This piece closes the rear of a 90 mm robot joint and steadies the tail of its slow-turning cable tube. Heights run rearward from the housing's rear rim, and angles clockwise as seen from behind.

- Housing: Ø90 outside. A Ø87 bore runs 5 mm forward to a flat shelf with M3 threads on Ø79, at 75° and every 90° on. An O-ring lies round each thread.
- Circuit board: Ø80, rear face at 16 mm, cut back to radius 35 round the screws. Its supports reach radius 40.75.
- Sockets on the board, at radius 19.7, long sides tangential: power, 10.2 × 5.2, at 272° and 328°, ending at 26.7 mm; bus, 15.9 × 4.5, at 124° and 186°, ending at 22 mm. All must be reachable from outside. A 1 mm rubber gasket, stuck to the floor inside this piece, hugs all four.
- Tube: Ø19.97, ending at 26.5 mm, in a sealed 20 × 27 × 4 ball bearing that comes away with this piece.
- IP54 except at the sockets; removable with hand tools.
- 600 a year.

The piece is a shallow cup, so it is turned from 6061 bar. The inside is then milled to Ø83, leaving four Ø8 lobes for the screws; they fit the board's cut-backs with 0.5 mm to spare.

A Ø86.91 spigot enters the housing and seats on the shelf, where it presses on the screws' O-rings. The outer shoulder stays 0.05 mm off the rim so that the spigot seats first. A 1 mm O-ring in a Ø85.5 groove has 0.75 mm of room in the Ø87 bore, a squeeze of 25 %.

The floor is 1.5 mm thick. A Ø31 hub stands 6 mm behind it, about level with the power sockets, and holds the bearing in a Ø27.05 seat against a 1 mm lip. The bearing is bonded there and only slips on the tube, so the cover pulls straight off. The windows clear the sockets by 0.7 mm a side, a gap that the gasket closes. Anodising protects the outside.

The model, in CadQuery:

```python
"""Rear cover. Here z runs forward from the hub's rear face, so the housing's rear rim lies at z = 27."""

import math
import cadquery as cq

WIDE_SLIP = 0.09
BOND = 0.05  # room for retaining compound
EDGE, LEAD = 0.2, 0.3  # broken edge, lead-in
CLEAR = {2: 2.2, 2.5: 2.9, 3: 3.4}  # clearance holes
OD = 90
HUB_D, HUB_H = 31, 6  # rear hub, as high as the power sockets
COVER_H = 21
Z_SEAM = HUB_H + COVER_H
CAP_BORE = 6
GROOVE_W = 1.5
GROOVE_D = 85.5
TAIL_BEARING = (20, 27, 4)
SKIRT_BORE, SKIRT_H = 87, 5
Z_SHELF = Z_SEAM + SKIRT_H
COVER_FLOOR, COVER_BORE, LOBE_D, LOBE_BLEND, TAIL_LIP_D, TAIL_LIP_T = 1.5, 83, 8, 5.5, 24.5, 1
WINDOW_PLAY, WINDOW_R, COVER_SCREW_SUNK = 1.4, 1.8, 3.3
Z_FLOOR = HUB_H + COVER_FLOOR
XT30 = (10.2, 5.2, 10.7)
PH7 = (15.9, 4.5, 6)
POWER_PORTS, BUS_PORTS = [(272, 19.7, 0), (328, 19.7, 0)], [(124, 19.7, 0), (186, 19.7, 0)]  # a bus plug stands 3 proud of the cover


def polar(radius, angle, offset=0):
    """The point at that radius and angle, moved sideways by offset."""
    c, s = math.cos(math.radians(angle)), math.sin(math.radians(angle))
    return radius * c - offset * s, radius * s + offset * c


def circle_of(diameter, count, start=0):
    return [polar(diameter / 2, start + 360 * k / count) for k in range(count)]


LOBE_ANGLE = 75
COVER_BCD = 79
COVER_HOLES = circle_of(COVER_BCD, 4, LOBE_ANGLE)
Z_GROOVE = Z_SEAM + 1.5
COVER = [
    (HUB_D, 0, 0.5), (HUB_D, HUB_H, -0.5), (OD, HUB_H, 0.5), (OD, Z_SEAM - 0.05, EDGE), (SKIRT_BORE - WIDE_SLIP, Z_SEAM - 0.05),
    (SKIRT_BORE - WIDE_SLIP, Z_SHELF, 0.5), (COVER_BCD - 2 * LOBE_D, Z_SHELF), (COVER_BCD - 2 * LOBE_D, Z_FLOOR), (TAIL_BEARING[1] + BOND, Z_FLOOR, LEAD),
    (TAIL_BEARING[1] + BOND, TAIL_LIP_T), (TAIL_LIP_D, TAIL_LIP_T), (TAIL_LIP_D, 0, EDGE)]


def section(points):
    """A half section; a positive third number chamfers the corner, a negative one rounds it."""
    corners = [(p[0] / 2, p[1]) for p in points]
    sketch = cq.Sketch().polygon(corners + corners[:1])
    for point, corner in zip(points, corners):
        if len(point) > 2:
            sketch.reset().vertices(cq.selectors.NearestToPointSelector((*corner, 0)))
            if point[2] > 0:
                sketch.chamfer(point[2])
            else:
                sketch.fillet(-point[2])
    return sketch.reset()


def holes(places, diameter, low, high):
    """Upright cylinders between two heights, to be cut away."""
    return cq.Workplane(origin=(0, 0, low)).pushPoints(places).circle(diameter / 2).extrude(high - low)


def cover_room():
    """The room inside the cover, with blended lobes left standing round the screws."""
    lobe = COVER_BCD / 2
    blend = COVER_BORE / 2 - LOBE_BLEND  # radius on which the blends are centred
    reach = LOBE_D / 2 + LOBE_BLEND
    turn = math.degrees(math.acos((blend**2 + lobe**2 - reach**2) / (2 * blend * lobe)))
    x, y = polar(blend, turn)
    share = LOBE_D / 2 / reach
    x, y = lobe + (x - lobe) * share, y * share  # where lobe and blend meet

    room = cq.Workplane(origin=(0, 0, Z_FLOOR)).moveTo(*polar(x, LOBE_ANGLE, -y))
    for k in range(4):
        angle = LOBE_ANGLE + 90 * k
        room = (
            room.threePointArc(polar(lobe - LOBE_D / 2, angle), polar(x, angle, y))
            .tangentArcPoint(polar(COVER_BORE / 2, angle + turn), relative=False)
            .tangentArcPoint(polar(COVER_BORE / 2, angle + 90 - turn), relative=False)
            .tangentArcPoint(polar(x, angle + 90, -y), relative=False)
        )
    return room.close().extrude(Z_SHELF - Z_FLOOR)


def window(socket, place, play, radius):
    """An opening round a socket: x points outward, y along its row of pins."""
    length, width, _ = socket
    angle, distance, offset = place
    return (
        cq.Workplane()
        .box(width + play, length + play, Z_FLOOR, centered=(True, True, False))
        .edges("|Z")
        .fillet(radius)
        .translate((distance, offset, 0))
        .rotate((0, 0, 0), (0, 0, 1), angle)
    )


# The whole cover, with its hub and the openings for four screws and four sockets
cover = cq.Workplane("XZ").placeSketch(section(COVER)).revolve(360, (0, 0, 0), (0, 1, 0))
cover = cover.cut(
    cq.Workplane(origin=(0, 0, Z_GROOVE)).circle(OD / 2).circle(GROOVE_D / 2).extrude(GROOVE_W)
)
cover = cover.cut(cover_room())
for socket, places in ((XT30, POWER_PORTS), (PH7, BUS_PORTS)):
    for place in places:
        cover = cover.cut(window(socket, place, WINDOW_PLAY, WINDOW_R))
cover = cover.cut(holes(COVER_HOLES, CLEAR[3], 0, Z_SHELF))
cover = cover.cut(holes(COVER_HOLES, CAP_BORE, 0, HUB_H + COVER_SCREW_SUNK))

result = cover
```
